- Job: carry the spindle of a small CNC rotary axis over its foot. 1,200 a year.
- Datum: rear face, on the spindle axis; x runs forward. The axis is 34 mm above the foot's top.
- Two ball bearings, 15 × 32 × 9 mm, each up to 0.12 mm under its width, with a spacer between their outer rings. It is 27.03 mm long at nominal sizes, but is turned 0.5 mm long and faced to fit. The stack must stand 0.03 mm proud of the rear face.
- A 5 mm plate closes the rear and clamps the stack. M4 screws at ±14 across, ±17.5 up; 3 mm dowels at ±20 up.
- From the foot: M5 screws at x 16 and 38, ±13 across, entering 11.5 mm; 3 mm dowels at x 12 and 42.
- The spindle goes in from the rear; its 27 mm collar lies at x 46 to 48.5, with the chuck in front.
- A motor can slide to 20.15 mm from the axis on one side.
- Loads: about 155 N across at either bearing, from cutting and belt pull together; 150 N along the axis.
- Wood dust and chips.

The bearings must share one axis and be clamped without play. I bore a single 32.01 mm seat, 45 mm deep, from the rear in one setting. A 3 mm lip with a 28 mm opening stops the stack and lets the 27 mm collar through. Two seats bored from opposite ends would depend on turning the block over accurately.

At nominal sizes the stack is 9 + 27.03 + 9 = 45.03 mm, and stands proud by the 0.03 mm asked. Two bearings 0.12 mm narrow would leave it 0.24 − 0.03 = 0.21 mm below the face, and loose. So the spacer is faced for each block and its bearings, to the measured bore depth plus 0.03 mm, less both measured widths.

The block is 40 mm wide, which leaves 4 mm beside the bore and 0.15 mm to the motor at its nearest. It is 48 mm long, 0.5 mm short of the chuck. The M5 threads are 13.5 mm deep for screws that enter 11.5 mm.

I mill it from 6061 bar and anodise it. The loads are small, and a casting would still need the bore and every hole machined.

CAD program (CadQuery, mm):

```python
"""Bearing block. The origin lies on the axis, in the rear face."""

import math
import cadquery as cq

CENTRE = 44                     # from the table under the foot to the axis
LEAD_IN = 0.5                   # chamfer at the mouth of the bearing bore
EDGE = 0.3                      # broken edge
PITCH = {3: 0.5, 4: 0.7, 5: 0.8, 6: 1, 14: 1}
PRESS = 0.02
FOOT_T = 10
FOOT_SCREW = 5
FOOT_TAP_DEPTH = 13.5
DOWEL_D = 3
DOWEL_IN = 6
HEAD_SCREWS = [(x, y) for x in (16, 38) for y in (-13, 13)]
HEAD_DOWELS = [(12, 0), (42, 0)]
BLOCK_L, BLOCK_W, BLOCK_TOP = 48, 40, 68
MAIN_BEARING = (15, 32, 9)                                  # 6002-2RS
BORE_DEPTH, LIP_D = 45, 28                                  # one bore for both bearings, with a lip in front
BORE_D = MAIN_BEARING[1] + 0.01                             # H7: the outer rings slide in
PLATE_SCREW = 4
PLATE_TAP_DEPTH = 8.5
PLATE_SCREWS = [(y, z) for y in (-14, 14) for z in (-17.5, 17.5)]    # from the axis
PLATE_DOWELS = [(0, -20), (0, 20)]


def tan(degrees):
    return math.tan(math.radians(degrees))


def half_section(outside):
    """The solid of a profile of (diameter, z) points, revolved about Z. The profile runs toward +Z."""
    points = [(d / 2, z) for d, z in outside] + [(0, outside[-1][1])]
    return cq.Workplane("XZ").polyline(points).close().revolve(360, (0, 0, 0), (0, 1, 0)).val()


def tap_drill_depth(d, depth):
    return depth + 2.5 * PITCH[d]


def tapped(d, depth):
    """The tool shape of a blind tapped hole, from z = 0 down."""
    core, deep = d - PITCH[d], tap_drill_depth(d, depth)
    return half_section([(0, -deep - core / 2 / tan(59)), (core, -deep), (core, -depth), (d, -depth), (d, 0)])


def reamed(d, depth):
    """The same for a dowel's blind hole, with its lead-in."""
    pilot, deep, d = d - 0.2, depth + 1, d - PRESS
    return half_section([(0, -deep - pilot / 2 / tan(59)), (pilot, -deep), (pilot, -depth), (d, -depth), (d, -EDGE), (d + 2 * EDGE, 0)])


def holes(plane, places, hole):
    """The tool shape at each of the places on a plane that faces out of the block."""
    return cq.Workplane(plane).pushPoints(places).eachpoint(lambda loc: hole.moved(loc), True)


base = FOOT_T - CENTRE
underside = cq.Plane(origin=(0, 0, base), xDir=(1, 0, 0), normal=(0, 0, -1))
rear = cq.Plane(origin=(0, 0, 0), xDir=(0, 1, 0), normal=(-1, 0, 0))

result = (
    cq.Workplane("XY", origin=(0, 0, base))
    .box(BLOCK_L, BLOCK_W, BLOCK_TOP - FOOT_T, centered=(False, True, False))
    .faces("<X").workplane(origin=(0, 0, 0))
    .cboreHole(LIP_D, BORE_D, BORE_DEPTH)
    .faces("<X").edges("%CIRCLE").chamfer(LEAD_IN)
    .cut(holes(underside, HEAD_SCREWS, tapped(FOOT_SCREW, FOOT_TAP_DEPTH)))
    .cut(holes(underside, HEAD_DOWELS, reamed(DOWEL_D, DOWEL_IN)))
    .cut(holes(rear, PLATE_SCREWS, tapped(PLATE_SCREW, PLATE_TAP_DEPTH)))
    .cut(holes(rear, PLATE_DOWELS, reamed(DOWEL_D, DOWEL_IN)))
)
```
